The liner forms the side and rear walls of a sample chamber that is wiped daily with 70% ethanol and lit at 254 nm. In mm: x from the centre, y back from the shut door's face, z up from the bench.

The inside is 498 wide and runs from y 16 to y 164, between posts at x ±250. The base's top is at z 20, with M4 threads at (±70, ±225; y 176). A roof is welded on at z 310. The fascia and the roof's apron need the space in front of y 45 above z 247; a sill fills up to z 23.6 in front of y 30.

Four moving arms pass the rear wall within x ±105, z 81 to 284. Behind it a shield, 292 wide from z 68 to 298, moves 25 each way. Three cable grommets for 27 mm holes sit at x 0 and ±135, z 39. A 58 mm exhaust bore meets the wall at (208, 245). M4 screws cross both sides at (y 27, z 79), (64, 75) and (56, 215). 300 a year.

Daily ethanol and UV can wear a paint, so the walls are bare stainless 304, passivated. One 1 mm sheet is laser-cut and folded into a U, which leaves no seam in the two rear corners that are wiped.

The opening for the arms is 232 x 220 mm. The arms keep 11 mm at each side, and with the shield 25 mm off centre it still laps the edge by 146 - 25 - 116 = 5 mm.

The rear wall's foot turns backward on the base, so its four screws lie outside the chamber. All the M4 holes are 5 mm, which gives a folded part 0.5 mm a side to meet its neighbours' threads.

In front of the exhaust bore the wall keeps a grille of five slots, 6 mm wide and 36 to 52 mm high, all inside the 58 mm circle. The front corners are cut back to y 45 above z 246 for the fascia and apron, and up to z 24 at the bottom for the sill.

The model, in OpenSCAD:

```openscad
// Liner.

$fn = 96;
eps = 0.01;

THIN = 1;
LOOSE_M4 = 5;
WIDTH = 560;
DEPTH = 384;
HEIGHT = 482;
BASE_Z = 10;
BASE_T = 10;
FLOOR = BASE_Z + BASE_T;
TOP = FLOOR + HEIGHT;
HALF = WIDTH / 2;
LEDGE_Z = 250;
SILL_EAR = 30;
STAY_BLOCK_SCREWS = [[27, 79], [64, 75]];
POST_SCREW = [56, 215];
WALL_X = 249;
WALL_Y = 164;
WALL_FRONT = 16;
APRON_Y = 45;
ROOF_Z = 310;
WALL_OPENING = [116, 72, 292];
LINER_SCREWS = [for (x = [-225, -70, 70, 225]) [x, WALL_Y + 12]];
FAN_AT = [208, 245];
FAN_GRILLE = [[0, 52], [9, 48], [-9, 48], [18, 36], [-18, 36]];
GROMMET_Z = 39;
GROMMET_D = 27;
NEST_PITCH = 135;
NESTS = [for (k = [-1:1]) k * NEST_PITCH];

x = WALL_X + THIN / 2;
y = WALL_Y + THIN / 2;
half = WALL_OPENING[0];
low = WALL_OPENING[1];
high = WALL_OPENING[2];

module block(xs, ys, zs) {
    translate([xs[0], ys[0], zs[0]])
        cube([xs[1] - xs[0], ys[1] - ys[0], zs[1] - zs[0]]);
}

// The direction of stretch k of a line.
function way(line, k) = (line[k + 1] - line[k]) / norm(line[k + 1] - line[k]);

// One face of a bent sheet, with radius r at its bends.
function face(line, t, r) =
    let (last = len(line) - 1, mid = 1.5 * t, steps = $fn / 4)
    concat(
        [line[0] - way(line, 1) * (r - mid)],
        [for (k = [1:last - 1])
            let (u = way(line, k - 1), v = way(line, k), c = line[k] + (v - u) * mid)
            for (i = [0:steps])
                let (a = 90 * i / steps) c + r * (u * sin(a) - v * cos(a))],
        [line[last] + way(line, last - 2) * (r - mid)]
    );

// The section of a sheet t thick along its middle line, with square bends
// that all turn the same way; inside radii are t.
module bent(line, t) {
    inside = face(line, t, t);
    polygon(concat(face(line, t, 2 * t),
                   [for (i = [len(inside) - 1:-1:0]) inside[i]]));
}

module slot(length, width) {
    hull()
        for (side = [-1, 1])
            translate([0, side * (length - width) / 2])
                circle(d = width);
}

module walls() {
    difference() {
        translate([0, 0, FLOOR + 0.5])
            linear_extrude(ROOF_Z - FLOOR - 2)
                bent([[-x, WALL_FRONT], [-x, y], [x, y], [x, WALL_FRONT]], THIN);
        block([-HALF, HALF], [0, APRON_Y], [LEDGE_Z - 4, TOP]);
        block([-HALF, HALF], [0, SILL_EAR + 0.5], [FLOOR, FLOOR + 4]);
        block([-half, half], [WALL_Y - eps, DEPTH], [low, high]);
        block([-HALF, HALF], [WALL_Y - 3, DEPTH], [FLOOR, FLOOR + 3]);
    }
}

module foot() {
    rotate([90, 0, 90])
        linear_extrude(2 * (WALL_X - 3), center = true)
            bent([[y, FLOOR + 5], [y, FLOOR + THIN / 2], [WALL_Y + 20, FLOOR + THIN / 2]], THIN);
}

difference() {
    union() {
        walls();
        foot();
    }

    for (p = LINER_SCREWS)
        translate([p[0], p[1], FLOOR - eps])
            cylinder(d = LOOSE_M4, h = THIN + 2 * eps);

    for (p = concat(STAY_BLOCK_SCREWS, [POST_SCREW]))
        translate([-HALF, p[0], p[1]])
            rotate([0, 90, 0])
                cylinder(d = LOOSE_M4, h = WIDTH);

    for (nest = NESTS)
        translate([nest, WALL_Y - eps, GROMMET_Z])
            rotate([-90, 0, 0])
                cylinder(d = GROMMET_D, h = THIN + 2 * eps);

    // air grille
    for (g = FAN_GRILLE)
        translate([FAN_AT[0] + g[0], WALL_Y + THIN + eps, FAN_AT[1]])
            rotate([90, 0, 0])
                linear_extrude(THIN + 2 * eps)
                    slot(g[1], 6);
}
```
